One side plate of a cleanroom belt hoist, 300 a year, carries the drum shaft's 20 x 42 x 12 mm bearing and, outside, a 65 mm square gearbox that gives up to 39 N m. From the shaft's axis, y across the drums and z up, it hangs from a plate at z 61 by M5 screws at y -75, 0 and 100, holds two idler shafts against its inner face at (-96.6, 27) and (82.6, -47), a belt switch at (-49.5, 20) and (-69.5, 8), and a shell's floor at z -65 by M4 screws at y -65 and 50; at y -40 a conical buffer, 11 mm wide at 45 degrees, docks from below with 458 N. The gearbox has M5 screws at ±23 mm both ways and a 27 mm nose that reaches the bearing's inner ring, and its 60 mm square motor lies toward -y, 2.5 mm off the cheek.

Shaft, idlers and gearbox must keep their places to one another, so a single plate carries them all. It is milled from 6061, and the threads in its edges are made in a jig.

The bearing sets the thickness: 12 mm of seat and a 3 mm lip make 15 mm. The lip's 37 mm opening holds the outer ring by 2.5 mm and lets the gearbox's nose through with 5 mm to spare. The same 15 mm leaves 5 mm of metal on either side of the M5 threads in the top edge.

Four threads round the bearing take the gearbox. At 39 N m each screw's place carries 39/0.0325/4 = 300 N.

The idler shafts' screws are countersunk from outside. The motor passes so close over one of them that a 5 mm cap head would strike it.

A conical seat in the lower edge centres the raised gripper. The window of 55 x 60 mm lies between the bearing and the far end, clear of every fixing, and saves 130 g.

The part in build123d (millimetres):

```python
"""Motor cheek."""

from math import copysign, hypot
from build123d import *

def grid(us, vs):
    return [(u, v) for u in us for v in vs]


def both(size):
    return (-size, size)


def corners(u, v, about=(0, 0)):
    return [(about[0] + a, about[1] + b) for a, b in grid(both(u), both(v))]


CLEAR = {3: 3.4, 4: 4.5, 5: 5.5, 6: 6.6}
PITCH = {3: 0.5, 4: 0.7, 5: 0.8, 6: 1}
BEARINGS = {"626": (6, 10.2, 19, 6), "688": (8, 10.6, 16, 5), "608": (8, 12.5, 22, 7), "6800": (10, 12.9, 19, 5),
            "6804": (20, 23.8, 32, 7), "6904": (20, 25.6, 37, 9), "6004": (20, 27, 42, 12)}  # bore, inner ring, outside, width
SEATS = {number: outside - 0.01 for number, (_, _, outside, _) in BEARINGS.items()}  # M7 to N7
WIDTHS = {number: width for number, (_, _, _, width) in BEARINGS.items()}
LEAD_IN = 0.5  # at the mouth of a bearing's seat
GEARBOX_HOLES = corners(23, 23)
COVER_T = 3
IDLER_D = 26
BELT_T = 0.8
HOIST_Z = 437
HOIST_PLATE_Z = 566
CHEEK_X, CHEEK_T, CHEEK_TOP_YS, CHEEK_FOOT_YS = 111, 15, (-95, -20, 80), (-85, 30)
CHEEK_NEAR, CHEEK_HEEL, CHEEK_FAR, CHEEK_WINDOW = -115, -80, 116, (45, 100, -25, 35)  # from the drum shaft
CHEEK_MID = CHEEK_X + CHEEK_T / 2
CHEEK_SADDLE = (10, -51)
DOCKS, DOCK_D, DOCK_TIP = grid(both(CHEEK_MID), [-60]), 11, 4.5
DRUM_Y = -20
DRUM_Z = 505
BELT_NEAR = -130
BELT_FAR = 76
BELT_R = (IDLER_D + BELT_T) / 2
NEAR_IDLER, FAR_IDLER = (BELT_NEAR + BELT_R, 532), (BELT_FAR - BELT_R, 458)
SLACK_HOLES = [(-11, 3), (11, 13)]
SLACK_SLOT = (9, -9)
NEAR_SLACK = (-80.5, 522)
NEAR_SLACK_HOLES = [(NEAR_SLACK[0] - u, NEAR_SLACK[1] + v) for u, v in (*SLACK_HOLES, SLACK_SLOT)]
UP = (0, 0, 1)
FAR = (0, 1, 0)
AHEAD = (1, 0, 0)
ADD, CUT, CENTRE = Mode.ADD, Mode.SUBTRACT, [(0, 0)]


def shifted(points, by):
    return [(u + by[0], v + by[1]) for u, v in points]


def outline(points):
    """A polygon; a third number rounds that corner."""
    with BuildSketch() as sketch:
        Polygon(*[p[:2] for p in points], align=None)
        for u, v, radius in (p for p in points if len(p) > 2 and p[2]):
            fillet(min(sketch.vertices(), key=lambda c: hypot(c.X - u, c.Y - v)), radius)
    return sketch.sketch


def oblong(u0, u1, v0, v1, radius=0):
    return outline([(u0, v0, radius), (u1, v0, radius), (u1, v1, radius), (u0, v1, radius)])


def discs(diameter, points):
    with BuildSketch() as sketch:
        with Locations(*points):
            Circle(diameter / 2)
    return sketch.sketch


def across(axis, at):
    return {"X": Plane.YZ.offset(at), "Y": Plane.XZ.offset(-at), "Z": Plane.XY.offset(at)}[axis]


def pad(sketch, start, end, axis="Z", mode=ADD):
    """Extrudes a sketch between two places on an axis."""
    extrude(across(axis, min(start, end)) * sketch, abs(end - start), dir={"X": AHEAD, "Y": FAR, "Z": UP}[axis], mode=mode)


def pocket(sketch, start, end, axis="Z"):
    pad(sketch, start, end, axis, CUT)


def drill(diameter, start, end, points=CENTRE, axis="Z"):
    pocket(discs(diameter, points), start, end, axis)


def tap(size, face, bottom, points=CENTRE, axis="Z"):
    """Blind threads; the core hole runs three pitches deeper."""
    drill(size, face, bottom, points, axis)
    drill(size - PITCH[size], face, bottom + copysign(3 * PITCH[size], bottom - face), points, axis)


def funnel(wide, narrow, mouth, toward, points, axis):
    """Cuts a cone of 90 degrees between two diameters."""
    inward = Vector({"X": AHEAD, "Y": FAR, "Z": UP}[axis]) * copysign(1, toward - mouth)
    with Locations(*[Plane(across(axis, mouth).from_local_coords(p), z_dir=inward) for p in points]):
        Cone(wide / 2, narrow / 2, (wide - narrow) / 2, align=(Align.CENTER, Align.CENTER, Align.MIN), mode=CUT)


def countersink(size, face, back, points=CENTRE, axis="Z", sunk=0):
    """Through holes for ISO 10642 heads that end at face; the cone runs on so far above them."""
    drill(CLEAR[size], face, back, points, axis)
    funnel(2.24 * size + 2 * sunk, size, face - copysign(sunk, back - face), back, points, axis)


def bearing_seat(number, mouth, floor, points=CENTRE, axis="Z"):
    drill(SEATS[number], mouth, floor, points, axis)
    funnel(SEATS[number] + 2 * LEAD_IN, SEATS[number], mouth, floor, points, axis)


end = 1

low, top = HOIST_Z + COVER_T - DRUM_Z, HOIST_PLATE_Z - DRUM_Z
dock = [(CHEEK_T / 2, DOCKS[0][1] - DRUM_Y)]
with BuildPart() as cheek:
    pad(outline([(CHEEK_NEAR, top), (CHEEK_NEAR, 0, 10), (CHEEK_HEEL, low), (CHEEK_FAR, low), (CHEEK_FAR, top)]), 0, CHEEK_T, "X")
    pocket(oblong(*CHEEK_WINDOW, 10), 0, CHEEK_T, "X")
    drill(37, 0, CHEEK_T, axis="X")
    bearing_seat("6004", 0, WIDTHS["6004"], axis="X")
    countersink(5, CHEEK_T, 0, shifted([NEAR_IDLER, FAR_IDLER], (-DRUM_Y, -DRUM_Z)), "X")
    tap(3, 0, 7, shifted(NEAR_SLACK_HOLES[::2], (-DRUM_Y, -DRUM_Z)), "X")
    tap(5, top, top - 12, [(CHEEK_T / 2, y - DRUM_Y) for y in CHEEK_TOP_YS])
    tap(4, low, low + 10, [(CHEEK_T / 2, y - DRUM_Y) for y in CHEEK_FOOT_YS])
    drill(DOCK_TIP, low, low + 6, dock)
    funnel(DOCK_D, DOCK_TIP, low, top, dock, "Z")
    if end > 0:
        drill(5, 0, CHEEK_T, GEARBOX_HOLES, "X")
    else:
        tap(3, CHEEK_T, CHEEK_T - 7, [CHEEK_SADDLE], "X")
        mirror(about=Plane.YZ, mode=Mode.REPLACE)

result = cheek.part
```
